This is the visible body of a ring light's base. A hinged pole stands on it, and pole and ring lie in and on it when stowed. Heights are from the floor, other places from the centre.

- Ring: 234 mm bore, 290 mm outside; lies flat and concentric at 54 mm.
- Pole pivot: M6 bolt, 94 mm behind the centre, 35 mm up. The pole's foot is 15 mm in radius and 32 mm wide over two rubber washers, which need a light squeeze.
- Upright, a 39 mm flange on the pole presses on a deck at 83 mm. Folded forward through 90°, the flange must lie on a floor.
- The folded pole's head reaches 235 mm from the pivot and up to 19.5 mm to the side.
- Bottom cover: 283 mm disc at 2 mm; six 4.2 mm tapping screws at 129 mm radius, seats at 34 mm.
- Weights on the cover stand up to 22 mm high, from 25 mm beside the centre line outward.
- Moment at the locked pole: 4 N m.
- 50,000 a year, indoors.

The shell has to be a tray for the ring and a rigid mount for the pole, so I mould both in one ABS piece with mostly 2.5 mm walls. The ledge lies at 54 mm. The platform inside the ring is 225 mm at its top and, with 4° of draft, 229 mm at its foot, which leaves the ring 2.5 mm a side.

The channel is 42 mm wide, for a flange that needs 39. Its floor lies at 35 - 19.5 = 15.5 mm, so the flange lands on it as the pole comes level.

Behind it the channel narrows to a slot between two cheeks, 32.6 mm wide at the mouth. Its 0.5° draft brings it to 31.8 mm at the pivot: the washers enter freely and end up squeezed by 0.12 mm each. The flange bears on the deck on both sides of the slot. A rib 26 mm deep carries the cheeks' front wall on under the platform. Side cores form the pivot holes.

The part in CadQuery (millimetres):

```python
"""Base shell."""

from math import radians, tan
import cadquery as cq

WALL, RIB = 2.5, 1.5
PILOT = {2.2: 1.7, 2.9: 2.3, 4.2: 3.3}  # cored holes for tapping screws
CLEAR = {2.2: 2.5, 2.9: 3.5, 4: 4.2, 4.2: 5, 5: 5.2, 6: 6.3}  # holes that screws pass through
BASE_D, PLATFORM_D, PLATFORM_DRAFT = 288, 225, 4
RIM_Z, LEDGE_Z, PLATFORM_Z = 2, 54, 83
CHANNEL_W, SLOT_W, CHEEK = 42, 32.6, 16
POLE_Y, PIVOT_Z, PIVOT_HOLE = 94, 35, CLEAR[6]
BASE_RIBS = ((-60, 10), (-15, 10), (30, 10), (POLE_Y - CHEEK + 1.4, 26))  # place and depth
WELL_R, WELLS, WELL_Z = 129, 6, 34  # cover screws, with the feet between them
LUG = 30
FLANGE_D = 39


def slope(angle):
    return tan(radians(angle))


def cone(d, z0, z1, angle):
    """A round feature, d across at z0, that narrows by the draft angle toward z1."""
    h = abs(z1 - z0)
    solid = cq.Solid.makeCone(
        d / 2, d / 2 - h * slope(angle), h, cq.Vector(0, 0, z0), cq.Vector(0, 0, z1 - z0)
    )
    return cq.Workplane(obj=solid)


def pad(size, z0, z1, angle, at=(0, 0)):
    """A drafted rectangular feature."""
    return cq.Workplane("XY", origin=(*at, z0)).rect(*size).extrude(z1 - z0, taper=angle)


def channel(grow):
    """The trough for the folded pole, and the narrower slot between the hinge cheeks."""
    floor = PIVOT_Z - FLANGE_D / 2 - grow
    trough = (
        pad((CHANNEL_W + 2 * grow, 240), PLATFORM_Z, floor, 0.5, (0, POLE_Y - CHEEK + grow - 120))
        .faces("<Z")
        .edges("|Y")
        .fillet(8 + grow)
    )
    if not grow:
        trough = trough.intersect(cone(BASE_D - 3.5, PLATFORM_Z, floor, 0.5))
    slot = pad(
        (SLOT_W + 2 * grow, 40), PLATFORM_Z, floor + 2.5, 0.5, (0, POLE_Y + LUG / 2 + 0.6 + grow - 20)
    )
    return trough.union(slot)


def base_body(inset):
    base_r, platform_r = BASE_D / 2 - inset, PLATFORM_D / 2 - inset
    ledge_z, platform_z = LEDGE_Z - inset, PLATFORM_Z - inset
    return (
        cq.Workplane("XZ")
        .polyline(
            [
                (0, RIM_Z),
                (base_r + (ledge_z - RIM_Z) * slope(1), RIM_Z),
                (base_r, ledge_z),
                (platform_r + (platform_z - ledge_z) * slope(PLATFORM_DRAFT), ledge_z),
                (platform_r, platform_z),
                (0, platform_z),
            ]
        )
        .close()
        .revolve()
        .edges("%CIRCLE and (not <Z)")
        .fillet(1.2)
        .cut(channel(inset))
    )


def at_wells(feature):
    """A feature repeated at the cover screws."""
    return (
        cq.Workplane("XY")
        .polarArray(WELL_R, 0, 360, WELLS)
        .eachpoint(lambda loc: feature.val().moved(loc))
    )


# ribs and screw bosses
room = base_body(WALL)
for y, depth in BASE_RIBS:
    room = room.cut(pad((PLATFORM_D, RIB), PLATFORM_Z - WALL, PLATFORM_Z - WALL - depth, 0.5, (0, y)))
room = room.cut(at_wells(cone(8.5, LEDGE_Z - WALL, WELL_Z, 0.5)))
room = room.cut(at_wells(pad((15, RIB), LEDGE_Z - WALL, WELL_Z + 2, 0.5, (7.5, 0))))

pivot = (
    cq.Workplane("YZ", origin=(-CHANNEL_W / 2, POLE_Y, PIVOT_Z))
    .circle(PIVOT_HOLE / 2)
    .extrude(CHANNEL_W)
)

result = (
    base_body(0)
    .cut(room)
    .cut(at_wells(cone(PILOT[4.2], WELL_Z, LEDGE_Z - WALL, 0.5)))
    .cut(pivot)
)
```
